At the tail of a model helicopter a spinning 2 mm steel wire hands its drive to a small gearbox. This stub shaft joins the two. Measure from the crossing point of the gear axes.

- Bevel gear: bore 6.97 mm, from 9.2 to 12.5 mm, pressed on. A 0.5 mm shim follows.
- Ball bearings: 7 x 14 x 5 mm, at 13 to 18 and 31 to 36 mm. Their inner rings are 9.2 mm across.
- Wire: its end lies at 39 mm and has a flat 8 mm long, 0.7 mm from its axis. It arrives blind and must be removable.
- Access: one 4 mm hole in the surrounding tube, at 43.5 mm. The tube's bore is 18.8 mm.
- Load: 0.1 N m at 9,040 rpm.
- Make 1,000 a year.

One turned piece does both jobs: a 7 mm journal for gear and bearings, and a thicker head for the wire. The load is light, so aluminium 7075-T6 serves and saves mass at the far end of the tail.

The journal runs from 9 to 36 mm. There a 9 mm shoulder meets the bearing and touches only its inner ring. With the gear and shim at the other end, the shaft is held both ways.

The head is 11 mm across and 13 mm long. Its 2.1 mm bore is 10.5 mm deep, half a millimetre more than the wire needs. A 7 mm funnel guides the wire in.

An M3 set screw at 43.5 mm, under the access hole, bears on the wire's flat, so the wire cannot turn in its bore. The head is thick enough to sink a 4 mm screw completely, so nothing sticks out at 9,040 rpm.

The part in OpenSCAD (millimetres):

```openscad
// Tail input shaft.

$fn = 96;

M3 = 3;
PITCH = 0.5;  // of the M3 thread
BEARING_D = 7;  // bore of the 687 bearing
SHIM_T = 0.5;
SLACK = 0.1;  // the wire's bore is so much wider than the wire
EDGE = 0.4;
COUPLING_D = 11;
COUPLING_L = 13;
COUPLING_DEPTH = 10.5;
COUPLING_SCREW = 7.5;
COUPLING_FUNNEL = 7;
DRIVE_D = 2;
INPUT_START = 9;
CASE_FRONT = 36;
eps = 0.01;

d = BEARING_D;
start = INPUT_START;
shoulder = CASE_FRONT;

end = shoulder + COUPLING_L;
land = d + 2;


// Revolves a profile of [diameter, level] about the z axis.
module turned(profile) {
    rotate_extrude()
        polygon([for (p = profile) [p[0] / 2, p[1]]]);
}

// A tapped hole along -z from the origin; its core hole goes three pitches deeper.
module blind_thread(d, pitch, depth) {
    translate([0, 0, -depth])
        cylinder(d = d, h = depth + eps);
    translate([0, 0, -depth - 3 * pitch])
        cylinder(d = d - pitch, h = depth + 3 * pitch + eps);
}

// A 90 degree lead-in for the drive wire, in a face that looks along z.
module funnel(d, level) {
    translate([0, 0, level - d / 2])
        cylinder(r1 = 0, r2 = d / 2 + eps, h = d / 2 + eps);
}


difference() {
    turned([
        [0, start],
        [d - 2 * EDGE, start],
        [d, start + EDGE],
        [d, shoulder],
        [land, shoulder],
        [land, shoulder + SHIM_T],
        [COUPLING_D, shoulder + SHIM_T + 1],
        [COUPLING_D, end - EDGE],
        [COUPLING_D - 2 * EDGE, end],
        [0, end]
    ]);

    funnel(COUPLING_FUNNEL, end);

    translate([0, 0, end - COUPLING_DEPTH])
        cylinder(d = DRIVE_D + SLACK, h = COUPLING_DEPTH + eps);

    translate([COUPLING_D / 2, 0, shoulder + COUPLING_SCREW])
        rotate([0, 90, 0])
            blind_thread(M3, PITCH, COUPLING_D / 2);
}
```
